This housing joins a robot's elbow to its forearm; its weight loads the shoulder. Datum: the elbow axis (x) on the centre plane; y back, z up.

- Elbow reducer: face x −48, pilot 113, sixteen M5 on 123 mm.
- Its motor, 80 mm square, enters from +x: flange at x 34, pilot 70, four M6 on 90 mm. Grease lies between the two.
- Forearm reducer: axis along y at z 140, facing forward; seat y −129, pilot 90, flange 115, twelve M4 on 102 mm. Cables pass through it.
- Electrics box: face y −80, M5 at x 42, z 140 ± 28, and x −48, z 140 ± 14.
- Cable post: M10 at (30, −95, 205).
- Grease nipple for the elbow reducer: M6 at (6, 74, −25), from behind.
- Zero gauge, 6 mm thick: a notch in face x −48 at y −78, z 0, and one in face y −147 at x −61, z 140.
- Stop: a 26 mm sleeve at 98 mm radius, x −64 to −14, met at 349° and 184.7° from +y towards +z, with 30 kN.

Peaks: 612 N m about x, 258 N m tilting the forearm reducer. 300 a year.

Two barrels at right angles, joined by a neck, suit a casting. A356 keeps the weight off the shoulder, and a sand core forms the forearm barrel's bore. All seats are then milled from five sides.

The elbow barrel is 162 mm across. The motor sinks into a 124 mm well and bolts to a web 19 mm thick. Its M6 holes stop inside that web, so grease cannot pass along the threads. At 612 N m each of the sixteen M5 screws holds 612 / 0.0615 / 16 = 622 N by friction.

The forearm barrel is 126 mm across. Its 117 mm mouth shrouds the reducer's flange and leaves a 4.5 mm rim, which carries no load; the seat behind it has 18 mm of metal round the 90 mm bore. The neck is pocketed from both sides to save weight. Two lugs grow from the barrel where the sleeve arrives, and their faces are milled so that they meet it squarely.

The model, in build123d:

```python
"""Elbow housing. J3 is the elbow axis, J4 the axis of the forearm reducer."""

import math
from functools import cache
from typing import NamedTuple
from build123d import *

ELBOW_RISE = 140  # J3 to J4
LEAD = 0.5  # lead-in chamfer
SQUEEZED = 1.6
STOCK = 3  # machining stock on castings
DRAFT = 1.5
SLOPE = math.tan(math.radians(DRAFT))
PITCH = {3: 0.5, 4: 0.7, 5: 0.8, 6: 1, 8: 1.25, 10: 1.5, 12: 1.75, 16: 2}
POINT = 140  # drills
MARK_W = 6  # the blade gauge that sets the zeros


class Holes(NamedTuple):
    """A pattern of holes. They enter at face, whose normal points out of the metal."""

    face: Plane
    at: list
    d: float  # the hole, or the thread
    depth: float
    kind: str = "through"  # through, blind, tap, tap through, ream, ream through
    sink: tuple = ()  # counterbore: diameter, depth
    pitch: float = 0  # of a fine thread


class Bore(NamedTuple):
    """A round seat with a flat floor. It is sunk from face, and has a lead-in there."""

    face: Plane
    d: float
    depth: float
    lead: float = LEAD


class Mark(NamedTuple):
    """A zero notch, sunk from face along its x. With an axis at zero, the gauge drops into the notches of both links at once."""

    face: Plane
    length: float
    depth: float

    @property
    def slot(self):
        return oblong(self.length, MARK_W, 2.2)


def flat(z, way=1, x=0, y=0):
    return Plane((x, y, z), (1, 0, 0), (0, 0, way))


def across(x, way=1, y=0, z=0):
    return Plane((x, y, z), (0, 1, 0), (way, 0, 0))


def along(y, way=1, x=0, z=0):
    return Plane((x, y, z), (1, 0, 0), (0, way, 0))


def polar(r, angle):
    return r * math.cos(math.radians(angle)), r * math.sin(math.radians(angle))


def beside(angle, r, off):
    """The point at r along a ray, and off to the left of it."""
    (x, y), (u, v) = polar(r, angle), polar(off, angle + 90)
    return x + u, y + v


def ring(pcd, n, start=0):
    return [polar(pcd / 2, start + 360 * k / n) for k in range(n)]


def grid(w, h, x=0, y=0):
    return [(x + i * w / 2, y + j * h / 2) for i, j in ((1, 1), (-1, 1), (-1, -1), (1, -1))]


def oblong(w, h, r, x=0, y=0):
    return [(*p, r) for p in grid(w, h, x, y)]


class Servo(NamedTuple):
    frame: float
    pilot: float
    pilot_l: float
    pcd: float
    m: int  # flange screws
    flange_t: float
    shaft: float
    shaft_l: float
    key: float
    key_l: float
    end_m: int  # thread in the shaft's end
    stator_l: float
    brake_l: float
    cap_d: float
    length: float
    plug_d: float


class Cycloid(NamedTuple):
    """Measured along the axis from the output face, toward the motor."""

    flange_d: float
    flange: tuple
    body_d: float
    body: tuple
    hub_d: float
    bore: float
    case_pcd: float
    case_n: int
    case_m: int
    out_pcd: float
    out_n: int
    out_m: int
    out_depth: float
    module: float
    gear: tuple  # where the first spur stage lies
    teeth: tuple  # input gear, driven gear
    dowel: float  # in the output, on its bolt circle
    backlash: float = 0.06  # of the module, off the input gear, whose teeth are hardened after hobbing
    own_backlash: float = 0.06  # and off the unit's own gears


class Wave(NamedTuple):
    """Measured along the axis from the flange's seat, toward the output."""

    flange_d: float
    flange_t: float
    pcd: float
    n: int
    m: int
    body_d: float
    depth: float
    out_z: float
    out_d: float
    out_pcd: float
    out_n: int
    out_m: int
    in_z: float
    in_d: float
    in_pcd: float
    shaft: float
    bore: float


SERVO_80 = Servo(80, 70, 3, 90, 6, 8, 19, 32, 6, 20, 5, 82, 28, 74, 135, 14)
CYCLOID_25 = Cycloid(133, (16, 32), 113, (12, 54), 94, 22, 123, 16, 5, 72, 6, 10, 18, 0.6, (55, 62), (20, 68), 6)
WAVE_25 = Wave(115, 9, 102, 12, 4, 90, 27.5, 21, 76, 57, 12, 4, -33.5, 42, 35.5, 35, 29)
STOP_PIN_D = 20
STOP_SLEEVE = (STOP_PIN_D - 0.5, 26, 50)  # stretched over the pin of J3: bore, outside, length


def motor_holes(servo):
    return ring(servo.pcd, 4, 45)


def case_holes(unit, start=0):
    return ring(unit.case_pcd, unit.case_n, start + 180 / unit.case_n)


def flange_holes(unit):
    return ring(unit.pcd, unit.n, 180 / unit.n)


def ring_seat(face, d):
    """The step at the mouth of a pilot bore that holds an O-ring."""
    return Bore(face, d + 5.4, SQUEEZED, 0)


def case_seat(face, unit):
    """The pilot bore of a reducer's case; an O-ring lies on its floor."""
    return Bore(face, unit.body_d, unit.body[1] - unit.flange[1] + SQUEEZED, 1)


def stop_lug(angle, way, half, corners):
    """The lug that a stop, half thick to each side, meets squarely when it stands at angle: corners along the stop's ray, and from its face into the lug."""
    return [(*beside(angle, r, way * (half + off)), *round_) for r, off, *round_ in corners]


J3_X, J3_MOTOR_X = -80, 34
BARREL_R, BARREL_X = 81, (J3_X + CYCLOID_25.flange[1], 60)
ROLL_R, ROLL_S = 63, (80, 147)  # round J4; s runs forward from J3
NECK = [(-40, 0), (-74, 22, 30), (-143, 92, 20), (-143, 135), (-85, 135), (-85, 84, 6), (10, 84, 40), (55, 45)]
NECK_W, NECK_POCKET = 46, [(-79, 42, 5), (-112, 76, 5), (-48, 76, 3)]
J3_RANGE, J3_OVERRUN = (-75, 85), (4, 0.3)  # downward the forearm would meet the lower arm 4.25 degrees past the range
J3_STOPS = [(270 - end + way * over, way, STOP_SLEEVE[1] / 2) for end, over, way in zip(J3_RANGE, J3_OVERRUN, (1, -1))]
J3_LUGS = [stop_lug(*J3_STOPS[0], [(70, -2.5), (112, -2.5, 4), (110, 18, 6), (52, 38)]),
           stop_lug(*J3_STOPS[1], [(70, -2.5), (112, -2.5, 4), (112, 18, 8), (98, 54), (64, 28)])]
J3_STOP_FLATS = [stop_lug(*stop, oblong(54, 22, 10.5, 110, -11)) for stop in J3_STOPS]  # the lugs' faces are milled
J3_WEB_X = 15  # the back of the web under the motor: its holes stay blind
PAD_Z = ELBOW_RISE + 65
POST_AT = (30, -95)
J4_S = 129  # the reducer's seat
J3_FACE = across(BARREL_X[0], -1)
J3_SEAT = case_seat(J3_FACE, CYCLOID_25)
J3_CASE_TAPS = Holes(J3_FACE, case_holes(CYCLOID_25), CYCLOID_25.case_m, 16, "tap")
J3_NIPPLE = Holes(along(BARREL_R - 7, x=6, z=-25), [(0, 0)], 6, 8, "tap")  # under the stop lug
J3_GREASE_WAY = J3_NIPPLE._replace(d=4, depth=33, kind="through")
J3_WELL = Bore(across(BARREL_X[1]), 124, BARREL_X[1] - J3_MOTOR_X, 1)
J3_MOTOR_SEAT = Bore(across(J3_MOTOR_X), SERVO_80.pilot, J3_MOTOR_X - J3_WEB_X + STOCK, 0)
J3_MOTOR_TAPS = Holes(J3_MOTOR_SEAT.face, motor_holes(SERVO_80), 6, 12, "tap")
J4_SHROUD = Bore(along(-ROLL_S[1], -1, z=ELBOW_RISE), WAVE_25.flange_d + 2, ROLL_S[1] - J4_S)
J4_SEAT = Bore(along(-J4_S, -1, z=ELBOW_RISE), WAVE_25.body_d, 29)
J4_TAPS = Holes(J4_SEAT.face, flange_holes(WAVE_25), 4, 13, "tap")
ROLL_BORE = 60  # as cast
TRAY_TAPS = Holes(along(-ROLL_S[0], z=ELBOW_RISE), [(x, way * y) for x, y in ((42, 28), (-48, 14)) for way in (1, -1)], 5, 11, "tap")  # a belt in the box drives the forearm reducer: two holes lie outside it, two between its spans
POST_TAP = Holes(flat(PAD_Z), [POST_AT], 10, 17, "tap")
ELBOW_MARKS = [Mark(across(BARREL_X[0], -1, 3 - BARREL_R), 14, 4), Mark(along(-ROLL_S[1], -1, 2 - ROLL_R, ELBOW_RISE), 14, 4)]  # J3 and J4


def outline(points, on=Plane.XY):
    """A face through points (x, y), or (x, y, radius) where the corner is rounded."""
    face = Face(Wire.make_polygon([p[:2] for p in points]))
    for x, y, *radius in points:
        if radius and radius[0]:
            face = face.fillet_2d(radius[0], [min(face.vertices(), key=lambda v: math.hypot(v.X - x, v.Y - y))])
    return on * (face if face.normal_at().Z > 0 else -face)


def corners(profile):
    """A turned section (diameter, z), or (diameter, z, chamfer), as points (radius, z) with the chamfers cut."""
    spots, out = [Vector(p[0] / 2, p[1]) for p in profile], []
    for k, (p, here) in enumerate(zip(profile, spots)):
        near = (spots[k - 1], spots[(k + 1) % len(spots)])
        out += [here + (n - here).normalized() * p[2] for n in near] if len(p) > 2 and p[2] else [here]
    return [(p.X, p.Y) for p in out]


def turned(profile):
    """The half section of a turned piece, to be revolved about z."""
    return outline(corners(profile), Plane.XZ)


def spun(profile, on=Plane.XY):
    return on * Solid.revolve(turned(profile), 360, Axis.Z)


def drafted(points, on, height, inward=SLOPE):
    """A prism on an outline that narrows by inward for each millimetre of its height."""
    spots = [Vector(*p[:2]) for p in points]
    sense = math.copysign(1, sum(a.cross(b).Z for a, b in zip(spots, spots[1:] + spots[:1])))
    step, top = inward * abs(height), []
    for k, (p, here) in enumerate(zip(points, spots)):
        a, b = (here - spots[k - 1]).normalized(), (spots[(k + 1) % len(spots)] - here).normalized()
        way = Vector(-a.Y - b.Y, a.X + b.X) * (sense * step / (1 + a.dot(b)))
        top.append((here.X + way.X, here.Y + way.Y, *(max(r - step * sense * math.copysign(1, a.cross(b).Z), 0.5) for r in p[2:])))
    return Solid.make_loft([outline(points, on).outer_wire(), outline(top, on.offset(height)).outer_wire()], ruled=True)


def hole_sizes(holes):
    """The drill for a pattern, and how deep its full diameter goes."""
    pitch = holes.pitch or PITCH.get(holes.d, 0)
    d = round(holes.d - pitch * ("tap" in holes.kind) - 0.2 * ("ream" in holes.kind), 1)
    return d, holes.depth + {"tap": 3 * pitch, "ream": 1}.get(holes.kind, 0)


def drill(*patterns):
    for holes in patterns:
        d, deep = hole_sizes(holes)
        sunk = [(holes.sink[0], 2), (holes.sink[0], -holes.sink[1]), (holes.d, -holes.sink[1])] if holes.sink else [(holes.d, 0.5)]
        if "through" in holes.kind:
            rest = [(holes.d, -deep - 0.5), (0, -deep - 0.5)]
        else:
            rest = [(holes.d, -holes.depth), (d, -holes.depth)] * (d < holes.d) + [(d, -deep), (0, -deep - d / 2 / math.tan(math.radians(POINT / 2)))]
        tool = spun([(0, sunk[0][1]), *sunk, *rest])
        add([holes.face * (Pos(*p) * tool) for p in holes.at], mode=Mode.SUBTRACT)


def bore(*seats):
    for seat in seats:
        mouth = [(seat.d + 2 * seat.lead, STOCK + 1), (seat.d + 2 * seat.lead, 0), (seat.d, -seat.lead)] if seat.lead else [(seat.d, STOCK + 1)]
        add(spun([(0, STOCK + 1), *mouth, (seat.d, -seat.depth), (0, -seat.depth)], seat.face), mode=Mode.SUBTRACT)


def skim(face, points, high=2 * STOCK):
    """Machines a flat: all that stands above face within the outline goes."""
    add(Solid.extrude(outline(points, face), face.z_dir * high), mode=Mode.SUBTRACT)


def spot(face, d, high=2 * STOCK):
    add(Solid.make_cylinder(d / 2, high, face), mode=Mode.SUBTRACT)


def notch(*marks):
    for mark in marks:
        skim(mark.face.offset(-mark.depth), mark.slot, mark.depth + STOCK)


@cache
def elbow_casting(cored=True):
    x0, x1 = BARREL_X[0] - STOCK, BARREL_X[1] + STOCK
    barrel = [(33, J3_WEB_X), (50, J3_WEB_X, 5), (51, 0), (J3_SEAT.d / 2 - STOCK, x0), (BARREL_R - 1.3, x0), (BARREL_R, 0), (BARREL_R - 1.6, x1), (59.5, x1), (58.5, J3_MOTOR_X + STOCK), (33.5, J3_MOTOR_X + STOCK)]
    with BuildPart() as elbow:
        add([drafted(lug, across(0), -NECK_W) for lug in J3_LUGS])
        for way in (1, -1):
            add(drafted(NECK, across(0), way * NECK_W))
            add(drafted(NECK_POCKET, across(way * (NECK_W + 1)), -way * 24, 0.06), mode=Mode.SUBTRACT)
        add(Solid.make_cylinder(BARREL_R - 6, 200, across(-100)), mode=Mode.SUBTRACT)
        add(across(0) * Solid.revolve(outline(barrel, Plane.XZ), 360, Axis.Z))
        add(spun([(0, ROLL_S[0] - STOCK), (2 * ROLL_R, ROLL_S[0] - STOCK, 2), (2 * ROLL_R, ROLL_S[1] + STOCK), (0, ROLL_S[1] + STOCK)], along(0, -1, z=ELBOW_RISE)))
        for way in (1, -1):
            add(drafted(oblong(40, 30, 6, POST_AT[1] - 2, PAD_Z + STOCK - 14), across(0), way * 40))
        if cored:
            add(elbow_room(), mode=Mode.SUBTRACT)
    return elbow.part


def elbow_room(prints=1):
    """The cored bore along J4."""
    s0, s1 = ROLL_S[0] - STOCK - prints, ROLL_S[1] + STOCK + prints
    steps = [(0, s0), (ROLL_BORE, s0), (ROLL_BORE, J4_S - 26), (J4_SEAT.d - 6, J4_S - 26), (J4_SEAT.d - 6, J4_S + STOCK), (J4_SHROUD.d - 6, J4_S + STOCK), (J4_SHROUD.d - 6, s1), (0, s1)]
    return spun(steps, along(0, -1, z=ELBOW_RISE))


def pocket(face, points, depth):
    extrude(outline(points, face), -depth, mode=Mode.SUBTRACT)


with BuildPart() as elbow:
    add(elbow_casting())
    spot(J3_FACE, 2 * BARREL_R + 6)
    spot(J3_WELL.face, 2 * BARREL_R + 6)
    spot(J4_SHROUD.face, 2 * ROLL_R + 6)
    skim(TRAY_TAPS.face, [(-70, -70), (70, -70), (70, 55), (-70, 55)])
    skim(flat(PAD_Z, 1, 0, POST_AT[1]), grid(100, 60))
    spot(J3_NIPPLE.face, 14)
    for cut in J3_STOP_FLATS:
        pocket(across(1), cut, NECK_W + 2)
    bore(J3_SEAT, J3_WELL, J3_MOTOR_SEAT, ring_seat(J3_MOTOR_SEAT.face, SERVO_80.pilot), J4_SHROUD, J4_SEAT)
    drill(J3_CASE_TAPS, J3_MOTOR_TAPS, J4_TAPS, TRAY_TAPS, POST_TAP, J3_NIPPLE, J3_GREASE_WAY)
    notch(*ELBOW_MARKS)

result = elbow.part
```
